- Upper seat and guide of a long, soft spring that carries part of a microscope stage's weight. Two per microscope, 200 a year.
- Datum: the underside of the stage carrier, heights upwards.
- Carrier: a round seat, 23 mm wide and 3 mm deep, above the datum. The cup moves with it over a 35 mm stroke.
- Spring: 22 mm outside, 18.8 mm inside, 468 mm long when free, pushing up at the datum with 52 to 58 N. Some 125 to 160 mm long in use, it must not buckle.
- Below stands a fixed 17 mm guide post. With the stage at its lowest, the post's top is at -54 mm.
- A shoulder screw rises from the post: shank 6 mm, head 10 mm wide and 4.5 mm high. The head's underside is at -39 mm with the stage at its highest.
- Before the carrier is fitted, the screw must hold cup and spring captive, no more than 5 mm above the highest working position.
- It must run without grease, as it is out of reach once the carrier is fitted.

The cup has three jobs: to seat the spring, to keep it straight and to cage it before assembly. Steel coils rub along it, so it is turned from acetal, which runs dry on steel.

- **Flange:** 22.96 mm across and 3 mm thick. It fills the carrier's seat, which centres it, and the spring pushes on its underside.
- **Body:** 17 mm across, 0.9 mm clear of the coils all round. It reaches 47 mm down, which leaves 7 mm to the post at the lowest stage. With the post alone, it leaves 42 mm of spring unguided at the top, and there the spring buckles. Those coils are 123 mm long when free, 6 times their mean diameter of 20.4 mm, and a steel spring squeezed this far stays straight only up to about 5.3 times, even between fixed ends. So the post's designer is asked for a loose acetal tube round the spring, standing on its lower seat: 23 mm in bore, 26 mm outside and 105 mm long. It clears the carrier by 20 mm at the lowest stage, and leaves 11 mm unguided below the cup's full width at the highest. That is 32 mm of free spring, 1.6 times its mean diameter, so with the tube it stays straight.
- **Tip:** tapers to 14 mm over its last 3 mm, so it enters the coils easily.
- **Bore:** 11 mm, for the 10 mm screw head to travel in.
- **Floor:** 3 mm thick, with a 7 mm hole for the shank. Its upper face lies at -44 mm, so it meets the head 5 mm above the highest working position. The caged spring then presses 52 N on about 40 mm², or 1.3 MPa.

The model, in build123d:

```python
"""Spring cup."""

from functools import cache
from build123d import *

UP = (0, 0, 1)
CUT = Mode.SUBTRACT


def spot(frame, *at):
    """A point of a frame, in the machine's coordinates."""
    return tuple((frame * Pos(*at)).position) if at else tuple(frame.position)


def heading(frame, way=UP):
    """A direction of a frame, in the machine's coordinates."""
    return tuple(Vector(spot(frame, *way)) - frame.position)


RUN = 0.04  # comes off a shaft that turns or slides
STAND = Location()
BALANCE_D = 22
BALANCE_SEAT = 3
GUIDE_D = 17
CUP_L = 47
CUP_BORE = 11
CUP_FLOOR = 3
CUP_BOLT_D = 6


def across(along, span, on=STAND):
    """The sketch plane at the start of a span, or at its end along Y. Its two axes are y, z along X; x, z along Y; x, y along Z."""
    plane = {"X": Plane.YZ.offset(span[0]), "Y": Plane.XZ.offset(-span[1]), "Z": Plane.XY.offset(span[0])}[along]
    return Plane(on * plane.location)


def raised(sketch, span, along="Z", mode=Mode.ADD, on=STAND):
    """Extrudes a sketch over a span of an axis."""
    plane = across(along, span, on)
    extrude(plane * sketch, span[1] - span[0], dir=plane.z_dir, mode=mode)


def outline(corners):
    """A polygon; a third number rounds that corner."""
    with BuildSketch() as sketch:
        Polygon(*[c[:2] for c in corners], align=None)
        for u, v, radius in (c for c in corners if len(c) == 3):
            fillet(sketch.vertices().sort_by_distance((u, v, 0))[0], radius)
    return sketch.sketch


def rod(d, span, at=((0, 0),), along="Z", mode=Mode.ADD, on=STAND):
    with BuildSketch() as sketch:
        with Locations(*at):
            Circle(d / 2)
    raised(sketch.sketch, span, along, mode, on)


def bore(d, span, at=((0, 0),), along="Z", on=STAND):
    rod(d, span, at, along, CUT, on)


def turned(profile, mode=Mode.ADD, on=STAND):
    """Revolves a closed profile of (diameter, z) or (diameter, z, corner radius) about z."""
    section = outline([(c[0] / 2, *c[1:]) for c in profile])
    revolve(Plane(on * Plane.XZ.location) * section, Axis(spot(on), heading(on)), mode=mode)


@cache
def make_spring_cup():
    """Guides the upper end of a spring. Its floor meets the bolt's head 5 above the top of the focus"""
    with BuildPart() as part:
        turned([(0, -CUP_L), (GUIDE_D - 3, -CUP_L), (GUIDE_D, 3 - CUP_L), (GUIDE_D, 0), (0, 0)])
        rod(BALANCE_D + 1 - RUN, (0, BALANCE_SEAT))
        bore(CUP_BORE, (CUP_FLOOR - CUP_L, BALANCE_SEAT))
        bore(CUP_BOLT_D + 1, (-CUP_L, 0))
    return part.part


result = make_spring_cup()
```
